A solenoid's pressure tube has to interrupt the magnetic flux at one place, so that the flux crosses to the moving armature instead of running along the wall. This ring is that interruption.

- It joins a soft-steel pole in front to a soft-steel tube behind. Where they meet the ring, both have an 18 mm bore and a 21.9 mm outside; the pole's bore is a recess 3.2 mm deep. Their ends are cut to suit the joint chosen here, but the rim round the pole's recess must be coned outside, narrowing towards the tube, to keep the pull even over the armature's stroke.
- At least 5 mm of wall between them must not conduct flux.
- Bore and outside run flush with both neighbours, in line with them.
- Inside: oil, in the worst case at 210 bar. The tube's rear end is free, so pressure also presses the three together with 2.6 kN.
- The joints must be leak-tight for life.
- 3,000 a year.

Stainless 304 does not conduct flux and welds to soft steel, so the ring is turned from it and laser-welded at both ends.

Each end is a coned seat 1.5 mm long. It centres its neighbour before welding and gives the weld a slanting seam through the whole wall. The front one also fits the cone that the pole's rim needs. The ring is 6 mm long at the bore and 9 mm outside, so the soft-steel ends stay 6 mm apart where they come closest.

A 0.2 mm land at the outer edge and a 0.3 mm one at the bore avoid feather edges on the cones.

The wall is 1.95 mm. At 210 bar its hoop stress is 21 x (10.95² + 9²)/(10.95² - 9²) = 108 MPa, about half the yield strength of 304. Pressure closes the seams instead of pulling on them. After welding, the ring is ground with both neighbours, which makes the surfaces flush. The program gives the ground sizes; all three are turned with 0.2 mm of stock on each diameter, so the ring leaves the lathe at 22.1 mm outside and 17.8 mm in the bore.

CAD program (build123d, mm):

```python
"""Gap ring. z counts back from the solenoid's mounting face, so the ring runs from 20.7 to 29.7."""

from build123d import *

TUBE_D = 22
TUBE_BORE = 18
TUBE_PLAY = 0.1
POLE_FACE, POLE_RIM, RIM_TIP, RIM_FOOT, SCARF, POLE_GAP = 19, 3.2, 0.3, 0.2, 1.5, 6  # the coned rim keeps the pull within 3% over the stroke
RIM_END = POLE_FACE + POLE_RIM
TUBE_FROM = RIM_END + POLE_GAP


def steps(z, *rows):
    """Outline of stepped cylinders from z, a row (diameter, up to) each."""
    return [point for (d, end), start in zip(rows, [z, *(row[1] for row in rows)]) for point in ((d / 2, start), (d / 2, end))]


def scarf(tip, way):
    """Outline of a coned seam of the gap ring, from the outside in to its tip."""
    r, foot = (TUBE_D - TUBE_PLAY) / 2, tip - way * SCARF
    return [(r, foot), (r - RIM_FOOT, foot), (TUBE_BORE / 2 + RIM_TIP, tip)]


RING_IN = [*scarf(RIM_END, 1)[1:], *steps(RIM_END, (TUBE_BORE, TUBE_FROM)), *scarf(TUBE_FROM, -1)[:0:-1]]
RING_OUT = steps(RIM_END - SCARF, (TUBE_D - TUBE_PLAY, TUBE_FROM + SCARF))


def rounded(corners, plane=Plane.XY):
    """A face through corners (u, v) or (u, v, radius)."""
    with BuildSketch(plane) as sketch:
        Polygon(*[corner[:2] for corner in corners], align=None)
        for u, v, *radius in corners:
            if radius:
                fillet(sketch.vertices().sort_by_distance((u, v, 0))[0], *radius)
    return sketch.sketch


def turned(outside, inside=None):
    """The half section between two outlines."""
    return rounded([*outside, *(inside or [(0, outside[0][1]), (0, outside[-1][1])])[::-1]], Plane.XZ)


outside = RING_OUT
inside = RING_IN

with BuildPart() as piece:
    revolve(turned(outside, inside))

result = piece.part
```
